Design the foot of a bench-mounted robot arm; 200 a year, IP54. Datum: the vertical joint axis, bench at z = 0, back +y.

- Bench: four M10 on a 166 mm square, 8 mm dowels at x = ±93.
- Joint drive, from above: flange 140 across, resting at z = 149; body 108 across, down to z = 44. Ten M6 from below, gripping 15 mm, on a 120 circle every 30° anticlockwise from the front, without 30° and 210°. A 6 mm dowel at 195°.
- Turning link: from z = 190.8, 165 across.
- Cable inlet facing back at y = 122, z = 47: M4 at 70 × 32; its body reaches 12 inside, 44 × 29.
- 12 mm push button at x = -45, y = 92, z = 56, facing -x.
- Closing plate 161 across, up against z = 5.5: six M3 on 150.
- M4 earth screw inside.

Loads: 695 N m tilt, 617 N m about the axis, 540 N down.

The base must carry a tilting arm and enclose the drive and its wiring. A cored A356 sand casting gives pedestal, foot and connector box in one piece, and a pattern pays at 200 a year.

The pedestal is about 165 across at the top, flush with the link above, with 8 mm walls. Its section modulus is about 148,000 mm³, so 695 N m gives 4.7 MPa. At the top a 141 mm counterbore takes the drive's flange. Below it a ring bored to 108 is faced on its back, which leaves the 15 mm that the screws grip.

The foot flares to 206 × 218 to take the bolts, which clamp 9 mm of metal under spot faces. The connector box grows out of the back, with 6 mm side walls that suit the button. Underneath, a 5.5 mm recess keeps the closing plate and its screw heads off the bench. An earth lug stands inside, and the foot's side pads have four M6 holes. Seats and faces are milled, and the outside is painted.

CAD program (build123d, mm):

```python
"""Base."""

import math
from functools import cache
from build123d import *

J1_HEIGHT = 190  # top of the pedestal
SEAM = 0.8  # running gap between two links
TAP_DRILL = {2: 1.6, 2.5: 2.05, 3: 2.5, 4: 3.3, 5: 4.2, 6: 5, 8: 6.8}
CLEAR = {2: 2.4, 2.5: 2.9, 3: 3.4, 4: 4.5, 5: 5.5, 6: 6.6, 8: 9}
HEAD = {2: 3.8, 2.5: 4.5, 3: 5.5, 4: 7, 5: 8.5, 6: 10, 8: 13}  # ISO 4762
RUN_OUT = 3
LEAD_IN = 0.5
WALL = 8
COVER_SCREW = 3
COVER_THREAD = 7.5
BOSS_D, BOSS_DEPTH = 10, 14
DRAFT = 1.5
MARK_W, MARK_L, MARK_DEPTH = 4, 9, 1.5  # zero marks at the seams
BUTTON_HOLE = 12.2
FOOT_W, FOOT_BULGE, FOOT_CORNER, FOOT_R, FOOT_EDGE = 206, 109, 99, 18, 3
FOOT_HOLES, FOOT_HOLE_D, FOOT_SPOT_D, FOOT_SPOT_Z = 166, 11, 20, 9
FOOT_DOWELS, FOOT_DOWEL_D, FOOT_DOWEL_DEPTH = 186, 8, 10
PEDESTAL = [(82.5, J1_HEIGHT + 4), (83.3, 110), (87, 32)]  # radius, height
FOOT_FLARE = [(97, 20), (142, 6)]
PAD_LOW, PAD_TOP, PAD_H, PAD_HOLES, PAD_HOLE_Z = 120, 86, 22, 78, 9  # datum pads at both sides of the foot
BOX_W, BOX_H, BOX_Z, BOX_BACK, BOX_R, BOX_SKIRT, BOX_BLEND = 90, 70, 47, 122, 6, 9, 4  # connector box; its skirt reaches down to the foot
INLET_HOLES = (70, 32)
INLET_WINDOW = (52, 35)
BASE_BUTTON, BOX_WALL = (92, 56), 6  # y, z on the box's far side, and the wall there
FLOOR_OPENING = 138
FLOOR_D = 162
FLOOR_RECESS = 5.5
FLOOR_PCD = 150
EARTH_AT, EARTH_DEPTH, EARTH_LUG = (-58, 15.5), 14, 8  # earth lug inside the foot, between two of the drive's screws
BOARD_T = 1.6
READER = (6, 9, 2.5)  # encoder read head
OUT_RING_T = 6
RING_GAP = 0.5
BRAKE_HUB_GAP = 0.5
BOLTS = 12  # two of the flange's holes, the keepers, hold the drive together
DOWEL_ANGLE = 195
DOWEL_OUT = 4
DOWEL_PLAY, HUB_DOWEL_PLAY = 0.03, 0.1  # beside a close pilot: play of a pin in a reamed hole, and in the drilled or milled hole of a large hub
SHIM = 0.2
SEAL_GLAND = 2.3
SEAL_LAND = 2
TUBE_WALL = 2
TUBE_STEP = 0.5
BUSH_L = 3
RISER = 12
BRIDGE_T = 3
TIE_SEAT = 10


class Drive:
    """Sizes of one joint drive. z = 0 lies between motor housing and reducer, and the output looks up."""

    keepers, clamped, tongue = (1, 6), False, TIE_SEAT

    def __init__(self, **sizes):
        vars(self).update(sizes)
        self.drum_z = self.input_z - self.rotor_screw[1] + 4
        self.stack_z = self.stack_top - self.stack
        self.wall_z = self.stack_z - self.overhang - 2
        self.back_z = self.wall_z - self.bearing[2] - 1.5
        self.board_z = self.back_z - self.pillar
        self.shaft_end = self.board_z + READER[2] + RING_GAP
        self.out_ring_z = self.board_z - BOARD_T - READER[2] - RING_GAP
        self.brake_hub_z = self.back_z - BRAKE_HUB_GAP
        self.bridge_z = self.board_z - BOARD_T - RISER
        self.tongue_end = self.bridge_z - BRIDGE_T - self.tongue
        self.tube_d, self.steady_z = self.steady[0], self.input_z - self.steady[2]
        self.tube_bore, self.ring_seat = self.tube_d - 2 * TUBE_WALL, self.tube_d - 2 * TUBE_STEP
        self.spigot_top = self.out_z + self.disc_t + self.spigot_h
        self.link_hole = self.dowel[0] + (HUB_DOWEL_PLAY if self.sunk else DOWEL_PLAY)  # the driven link slips over the output flange's pin
        self.tube_end, self.tube_top = self.out_ring_z - OUT_RING_T - 0.5, self.spigot_top - BUSH_L
        self.lift = self.collar_t - self.sunk  # of z = 0 above the seam
        self.hub_z = self.lift + self.out_z + self.disc_t  # floor of the driven link's recess, from the seam
        self.head_room = self.lift + self.flange_t + self.screw[0] + 1
        self.track_d, self.seal_z = (self.od, SEAM + SEAL_LAND) if self.sunk else (self.body, self.head_room + SEAL_LAND)
        self.room_d, self.land_d, self.seal_d = self.od + 1, self.track_d + 1, self.track_d + 2 * SEAL_GLAND
        self.reader_r, self.chain_r = self.ring_d / 2 - READER[0] / 2, self.plug_r + 2


class CupDrive(Drive):
    """A drive whose reducer is a bare cup set, built in with a crossed roller bearing."""

    def __init__(self, **sizes):
        vars(self).update(sizes)
        self.teeth_d = 2.54 * self.size
        self.spline_top, self.cup_z = self.shield_t + self.spline_t, self.shield_t + self.cup_l
        self.front_z = self.input_z + 4.5
        self.washer_z = self.cup_z - self.boss_t - self.washer_t
        super().__init__(od=self.spline_d + 5, body=self.stator_d, flange_t=self.roller_z + self.outer_t, out_z=self.cup_z + self.inner_t + 2 * SHIM,
                         pilot_d=self.bore, pilot_z=self.cup_z - 3)


class HeavyDrive(CupDrive):
    """Its roller bearing bears the whole arm's tilt, 695 N m at a third of its static rating. The rings are clamped, and cover
    the bolt circle, so that this drive is screwed in from behind."""

    keepers, clamped = (1, 7), True


LARGE = HeavyDrive(name="Large", size=40, ratio=120, rated=294, average=451, peak=617, efficiency=0.7, motor=4.6,
                   spline_d=135, spline_t=17, pcd=120, cup_l=45.6, cup_wall=1.2, boss_d=64, boss_t=8.5, bore=32, cup_pcd=50, in_d=50, in_pcd=41, input_z=-9.5,
                   shield_t=4, front=(50, 65, 7), roller=(80, 120), roller_pcd=99, roller_z=55, outer_t=16, inner_t=22, washer_t=4, out_pcd=88, clamp_t=6, clamp_pcd=129,
                   screw=(6, 60), keeper=(6, 35), cup_screw=(8, 30), out_screw=(8, 20), rotor_screw=(4, 30), clamp_screw=(4, 16), dowel=(6, 12),
                   seat_grip=15, keeper_grip=3, case_thread=16, cup_thread=14, clamp_thread=11.5,
                   collar_t=9.5, sunk=41, case_d=108, seat_depth=17, disc_t=10, spigot_d=64, spigot_h=6, hub_wall=12, post_r=44,
                   stator_d=100, stack=30, stack_top=-11.5, overhang=6, rim=2.5, gap_d=75, rotor_bore=62, slots=24,
                   bearing=(30, 42, 7), shaft_bore=23, steady=(20, 27, 4), tube_seal=(26, 4), brake_d=80, brake_l=22, brake_pcd=71, brake_screw=(4, 25), brake_grip=18,
                   pillar_r=44.5, pillar=30, lead_hole=8, ring_d=42, board_d=106, plug_r=36, switch_row=9.4, groove_w=12.7, bundle=6.5)
DOWN = (Align.CENTER, Align.CENTER, Align.MAX)
J1_SEAT = Plane((0, 0, J1_HEIGHT), (0, -1, 0), (0, 0, 1))
UNDERSIDE = Plane((0, 0, 0), (1, 0, 0), (0, 0, -1))
EARTH_FACE = UNDERSIDE.offset(-EARTH_DEPTH)
INLET_FACE = Plane((0, BOX_BACK, BOX_Z), (-1, 0, 0), (0, 1, 0))
BASE_BUTTON_FACE = Plane((-BOX_W / 2, *BASE_BUTTON), (0, 0, 1), (-1, 0, 0))


def polar(r, angle):
    return r * math.cos(math.radians(angle)), r * math.sin(math.radians(angle))


def circle_of(pcd, count, start=0):
    return [polar(pcd / 2, start + 360 * k / count) for k in range(count)]


def corners_of(w, h):
    return [(sx * w / 2, sy * h / 2) for sx, sy in ((1, 1), (-1, 1), (-1, -1), (1, -1))]


def seat_holes(s):
    return [p for k, p in enumerate(circle_of(s.pcd, BOLTS)) if k not in s.keepers]


def seat_dowel(s):
    return polar(s.pcd / 2, DOWEL_ANGLE)


FLOOR_SCREWS = circle_of(FLOOR_PCD, 6)
PAD_FACES = [Plane((x, y, PAD_HOLE_Z), z_dir=(x, 0, 0)) for x, y in corners_of(FOOT_W, PAD_HOLES)]


def on_barrel(face, d, angle, along):
    """A plane that touches the barrel of diameter d about a face's axis."""
    return Plane(face.location * Rot(0, 0, angle) * Pos(d / 2, 0, along) * Rot(0, 90, 0))


def broken(points):
    """Corners (r, z); a third number chamfers that corner."""
    out = []
    for before, p, after in zip(points[-1:] + points[:-1], points, points[1:] + points[:1]):
        if len(p) == 2:
            out.append(p)
        else:
            out += [tuple(p[i] + (q[i] - p[i]) * p[2] / math.dist(p[:2], q[:2]) for i in (0, 1)) for q in (before, after)]
    return out


def half_section(points):
    """The sketch of a round piece, to be revolved about Z."""
    return Face(Wire.make_polygon([(r, 0, z) for r, z in broken(points)]))


def tapped(face, points, d, depth, run_out=RUN_OUT):
    with Locations(face), Locations(*points):
        Cylinder(d / 2, depth, align=DOWN, mode=Mode.SUBTRACT)
        Cylinder(TAP_DRILL[d] / 2, depth + run_out, align=DOWN, mode=Mode.SUBTRACT)


def drilled(face, points, d, depth):
    with Locations(face), Locations(*points):
        Cylinder(d / 2, depth, align=DOWN, mode=Mode.SUBTRACT)


def level(z):
    return Plane.XY.offset(z)


def cut_seat(face, s):
    """Machines a housing where a drive slides in; those with a cup set seat on the floor of a counterbore."""
    r, seat = s.case_d / 2, face.offset(-s.sunk)
    if s.sunk:
        drilled(face, [(0, 0)], s.room_d, s.sunk)
    revolve(seat * half_section([(0, 0), (r + LEAD_IN, 0), (r, -LEAD_IN), (r, -s.seat_depth - 3), (0, -s.seat_depth - 3)]), Axis(face.origin, face.z_dir), mode=Mode.SUBTRACT)
    if s.clamped:
        drilled(seat, seat_holes(s), CLEAR[s.screw[0]], s.seat_grip)
        drilled(seat.offset(-s.seat_grip), [(0, 0)], back_face_d(s), s.screw[0])
    else:
        tapped(seat, seat_holes(s), s.screw[0], seat_thread(s))
    drilled(seat, [seat_dowel(s)], s.dowel[0], DOWEL_OUT + 1)


def back_face_d(s):
    return s.pcd + HEAD[s.screw[0]] + 2


def seat_thread(s):
    return s.screw[1] - s.flange_t - s.collar_t + 2


def keep_seat(face, s, outer, stock):
    """Keeps a core out of the ring that carries a drive; the ring tapers into the wall."""
    r, mouth, under = s.case_d / 2 - stock, s.room_d / 2 - stock, -s.sunk - s.seat_depth
    inside = [(r, stock - s.sunk), (mouth, stock - s.sunk), (mouth, 10)] if s.sunk else [(r, 10)]
    outline = [*inside, (outer, 10), (outer, under - (outer - s.case_d / 2) / (4 if s.sunk else 2)), (r, under + stock / 2)]
    revolve(face * half_section(outline), Axis(face.origin, face.z_dir), mode=Mode.SUBTRACT)


def keep_bosses(face, points, toward, reach=12, depth=BOSS_DEPTH, draft=0, d=BOSS_D):
    """Keeps a core out of the screw bosses under a rim; each is tied to the wall."""
    for p in points:
        x, y = toward(p)
        with BuildSketch(face.offset(4)) as boss:
            with Locations(Pos(*p) * Rot(0, 0, math.degrees(math.atan2(y, x))) * Pos(reach / 2, 0)):
                SlotCenterToCenter(reach, d + draft)
        extrude(boss.sketch, -depth - 4, taper=draft, mode=Mode.SUBTRACT)


def outward(p):
    return p


def zero_mark(face):
    with BuildSketch(face.offset(1)) as mark:
        SlotOverall(2 * MARK_L, MARK_W)
    extrude(mark.sketch, -MARK_DEPTH - 1, taper=10, mode=Mode.SUBTRACT)


@cache
def base_skin(stock=0):
    with BuildPart() as skin:
        with BuildSketch(Plane.YZ):
            with BuildLine():
                column = ThreePointArc(*PEDESTAL)
                flare = Line(*FOOT_FLARE)
                Spline(column @ 1, flare @ 0, tangents=(column % 1, flare % 0))
                Polyline(flare @ 1, (FOOT_FLARE[1][0], -stock), (0, -stock), (0, PEDESTAL[0][1]), column @ 0)
            make_face()
        revolve(axis=Axis.Z)
        with BuildSketch(Plane.YZ) as pads:
            Polygon((-PAD_LOW / 2, 4), (PAD_LOW / 2, 4), (PAD_TOP / 2, PAD_H), (-PAD_TOP / 2, PAD_H), align=None)
            fillet(pads.vertices().group_by(Axis.Y)[-1], 8)
            offset(amount=FOOT_W / 2 * math.tan(math.radians(DRAFT)), kind=Kind.INTERSECTION)
        extrude(amount=FOOT_BULGE, both=True, taper=DRAFT)
        with BuildSketch(level(-stock)) as foot:
            with BuildLine():
                for side in (1, -1):
                    ThreePointArc((-FOOT_W / 2, side * FOOT_CORNER), (0, side * FOOT_BULGE), (FOOT_W / 2, side * FOOT_CORNER))
                    Line((side * FOOT_W / 2, -FOOT_CORNER), (side * FOOT_W / 2, FOOT_CORNER))
            make_face()
            fillet(foot.vertices(), FOOT_R)
        extrude(amount=J1_HEIGHT + 2 * stock, mode=Mode.INTERSECT)
        rim = foot.sketch_local.wire()
        fillet([e for e in skin.edges() if all(p.Z > 1 and rim.distance_to((p.X, p.Y, 0)) < 0.01 for p in e.positions((0, 0.5, 1)))], FOOT_EDGE)
        with BuildSketch(INLET_FACE.offset(stock)) as box:
            lean, low = BOX_W / 2 * math.tan(math.radians(DRAFT)), -BOX_H / 2 - BOX_SKIRT
            Polygon((BOX_W / 2, BOX_H / 2), (0, BOX_H / 2 + lean), (-BOX_W / 2, BOX_H / 2), (-BOX_W / 2, low), (0, low - lean), (BOX_W / 2, low), align=None)
            fillet([v for v in box.vertices() if abs(v.X) > 1], BOX_R)
        extrude(amount=-BOX_BACK / 2)
        fillet(skin.edges(Select.NEW), BOX_BLEND)
        zero_mark(on_barrel(J1_SEAT, 2 * PEDESTAL[0][0], 90, 0))
    return skin.part


@cache
def base_room(stock=0):
    ledge = FLOOR_RECESS + BOSS_DEPTH
    with BuildPart() as room:
        wall = [(r - WALL, z) for r, z in PEDESTAL]
        revolve(half_section([(0, wall[0][1]), *wall, (FLOOR_OPENING / 2, ledge), (FLOOR_OPENING / 2, -4), (0, -4)]), Axis.Z)
        keep_seat(J1_SEAT, LARGE, PEDESTAL[0][0], stock)
        keep_bosses(EARTH_FACE.offset(-4), [EARTH_AT], outward, 20, EARTH_LUG - 4)
        with BuildSketch(INLET_FACE.offset(4)):
            RectangleRounded(*INLET_WINDOW, 4)
        extrude(amount=-BOX_BACK / 2)
        with BuildSketch(INLET_FACE.offset(-BOSS_DEPTH)):
            with Locations((0, 2)):
                RectangleRounded(BOX_W - 2 * BOX_WALL, BOX_H - 3 * WALL, BOX_R)
        extrude(amount=-BOX_BACK / 2)
    return room.part


with BuildPart() as base:
    add(base_skin())
    add(base_room(), mode=Mode.SUBTRACT)
    cut_seat(J1_SEAT, LARGE)
    drilled(UNDERSIDE, [(0, 0)], FLOOR_D, FLOOR_RECESS)
    tapped(UNDERSIDE.offset(-FLOOR_RECESS), FLOOR_SCREWS, COVER_SCREW, COVER_THREAD)
    drilled(UNDERSIDE, circle_of(FOOT_DOWELS, 2), FOOT_DOWEL_D, FOOT_DOWEL_DEPTH)
    drilled(UNDERSIDE, corners_of(FOOT_HOLES, FOOT_HOLES), FOOT_HOLE_D, PAD_H)
    drilled(level(PAD_H), corners_of(FOOT_HOLES, FOOT_HOLES), FOOT_SPOT_D, PAD_H - FOOT_SPOT_Z)
    tapped(INLET_FACE, corners_of(*INLET_HOLES), 4, COVER_THREAD)
    drilled(EARTH_FACE, [EARTH_AT], 4, EARTH_LUG)
    drilled(BASE_BUTTON_FACE, [(0, 0)], BUTTON_HOLE, BOX_WALL)
    for face in PAD_FACES:
        tapped(face, [(0, 0)], 6, COVER_THREAD)

result = base.part
```
